- Locates the rotating bell of a drone's propeller motor in its bearings. The propeller bolts to the bell, so drive torque bypasses the shaft.
- Datum: the motor's mounting face; distances run toward the propeller.
- Bearings: bore 25, at 12 to 19 and 59 to 66.
- Bell hub: bore 25, from 66 to 81.5, pressed on.
- Propeller clamp: centred by its 28 mm bore, directly above 81.5.
- Below the lower bearing: a shim of 0.2 to 0.8 mm and a 25 mm DIN 471 circlip. A fixed nut fills the space up to 4.3.
- A standing 18 mm tube passes through with at least 1 mm of clearance, and must be able to enter by its 20 mm end.
- Thrust 225 N, up to 2,500 rpm.
- Rain and spray run through it. 240,000 a year.

A bore of 21 mm lets the 20 mm end of the standing tube through and leaves 1.5 mm round its 18 mm part. With 25 mm bearings the wall is 2 mm. Water runs through, so I use stainless steel 420, turned from tube, with the journals and the press seat ground.

The head is 27.95 mm across and 3 mm high. It bears on top of the bell, so thrust away from the mount pulls on the head and passes down to the circlip. It also centres the propeller clamp in its 28 mm bore.

The press seat measures 25.04 mm and lies only at the head's end. The bearings go on from the other end and never have to cross it.

If the press seat ran right up to the head, the grinding wheel would leave a radius there, about 0.2 mm. The bell's bore has a sharp edge, so the head could stand off the bell by as much. The wheel therefore runs out in a relief groove next to the head, 0.3 mm deep and 2 mm wide, which leaves a wall of 1.7 mm and 12 mm of press seat. The groove's own corner has a radius of 0.2 mm and stays 0.08 mm clear of the bore's edge, so the head seats on the bell.

The circlip groove, 23.9 mm across and 1.3 mm wide, is the thinnest section at 1.45 mm. There 225 N makes about 2 MPa. A shim chosen at assembly takes up the end play, so the shoulders need no tight length tolerance.

The model, in FreeCAD:

```python
"""Motor shaft."""

import math
import FreeCAD as App
import Part
from FreeCAD import Vector

BEARING_BORE = 25
BEARING_Z = (12, 59)
HUB_TOP = 66
BELL_SEAT = 81.5
SHAFT_BORE, SHAFT_START, SHAFT_HEAD, SHAFT_PRESS = 21, 8, (27.95, 3), 25.04
HEAD_RELIEF = (0.3, 2, 0.2)  # depth, width, corner radius: the grinding wheel runs out in it, so that the head seats on the bell
CIRCLIP_GROOVE = (23.9, 1.3)  # DIN 471, 25 x 1.2
SHIM = (28.5, 25.1, 0.5)  # it is picked from 0.2 to 0.8 thick to take up the end play
CIRCLIP_Z = BEARING_Z[0] - SHIM[2]


def polyline(points):
    """The edges through points (radius, z)."""
    return Part.makePolygon([Vector(r, 0, z) for r, z in points]).Edges


def shaft_profile():
    """The outside, from the circlip's end to the head, without the circlip's groove."""
    r, press, (head, height), (depth, width, corner) = BEARING_BORE / 2, SHAFT_PRESS / 2, SHAFT_HEAD, HEAD_RELIEF
    neck = press - depth
    relief = [(press, BELL_SEAT - width), (neck, BELL_SEAT - width + depth), (neck, BELL_SEAT - corner)]
    side = polyline([(r - 0.4, SHAFT_START), (r, SHAFT_START + 0.4), (r, HUB_TOP + 0.5), (press, HUB_TOP + 1.5), *relief])
    bend = corner * (1 - math.sqrt(0.5))
    fillet = Part.Arc(
        Vector(neck, 0, BELL_SEAT - corner),
        Vector(neck + bend, 0, BELL_SEAT - bend),
        Vector(neck + corner, 0, BELL_SEAT),
    ).toShape()
    top = polyline([(neck + corner, BELL_SEAT), (head / 2, BELL_SEAT), (head / 2, BELL_SEAT + height)])
    return [*side, fillet, *top]


shaft_top = BELL_SEAT + SHAFT_HEAD[1]
bore = polyline([
    (SHAFT_HEAD[0] / 2, shaft_top),
    (SHAFT_BORE / 2, shaft_top),
    (SHAFT_BORE / 2, SHAFT_START),
    (BEARING_BORE / 2 - 0.4, SHAFT_START),
])
profile = Part.Face(Part.Wire(shaft_profile() + bore))
shaft = profile.revolve(Vector(0, 0, 0), Vector(0, 0, 1), 360)

groove_start = Vector(0, 0, CIRCLIP_Z - CIRCLIP_GROOVE[1])
groove = Part.makeCylinder(14, CIRCLIP_GROOVE[1], groove_start).cut(
    Part.makeCylinder(CIRCLIP_GROOVE[0] / 2, CIRCLIP_GROOVE[1], groove_start)
)
shaft = shaft.cut(groove)

result = shaft
Part.show(result)
```
